- Purpose: joins two upright plates beside a vehicle's axle, so that a wheel's tilting moment becomes an up-and-down pair in them.
- Heights are from the ground, in mm. The plates face each other 102 apart; the floor between them is at 149, and the lower plate ends at 412.
- The rib stands 92 ahead of or behind the axle's centre.
- A roller chain runs through between the plates. Its centre plane is 30 from one plate, and it needs 23.5 to each side at its connecting link.
- At the rib, the lower run's top edge is at 176. The upper run's bottom edge sinks to 252 as the chain wears.
- In half of the places the chain runs near the left plate, in the others near the right.
- Load: 28 kN, one plate up against the other; both may be taken to stay upright.
- Oily, closed bay.
- 240 a year.

Between the chain's two runs the full gap is free from 176 to 252. The rib's bar fills it from 182 to 250. That leaves about 6 below, where the chain may whip, and just under 2 above when the chain is fully worn.

On the side without the chain a leg 30 wide goes down to the floor and up to 330, tapering to 11 at its tip. It stays 18 clear of the connecting link and gives a long weld to its plate. A 25 radius eases the corner between bar and leg.

The leg is stiff, so the bar bends over the remaining 72: 28 kN x 36 / (10 x 68² / 6) = 131 MPa in 10 mm plate. S355 carries that.

It is a flat laser-cut piece. Turned round, the same rib serves a chain at either plate.

CAD program (CadQuery, mm):

```python
"""Axle rib."""

import cadquery as cq

HULL_U = 410
SIDE_T = 8
SKIN_T = 4
INSIDE_U = HULL_U - SIDE_T
BELLY_Z = 145
FLOOR_Z = BELLY_Z + SKIN_T
WALL_U = 295
WALL_T = 5
BAY_W = INSIDE_U - WALL_U - WALL_T
RIB_T = 10
RIB_LEG = 30
RIB_TIP = 11
RIB_TOP = 330
RIB_ROOT_R = 25
AXLE_RIB_ZS = (182, 250)

bar = AXLE_RIB_ZS
top = RIB_TOP

# The chain's side has no leg: an ISO 606 16B-1 chain is 36.1 over its pins, and 5.4 more at its connecting link
edge, leg = BAY_W / 2, BAY_W / 2 - RIB_LEG

result = (
    cq.Workplane("XY")
    .polyline([
        (-edge, bar[0]),
        (leg, bar[0]),
        (leg, FLOOR_Z),
        (edge, FLOOR_Z),
        (edge, top),
        (edge - RIB_TIP, top),
        (leg, bar[1]),
        (-edge, bar[1]),
    ])
    .close()
    .extrude(RIB_T)
    .edges(cq.selectors.NearestToPointSelector((leg, bar[0], RIB_T / 2)))
    .fillet(10)
    .edges(cq.selectors.NearestToPointSelector((edge - RIB_TIP, top, RIB_T / 2)))
    .fillet(4)
    .edges(cq.selectors.NearestToPointSelector((leg, bar[1], RIB_T / 2)))
    .fillet(RIB_ROOT_R)
)
```
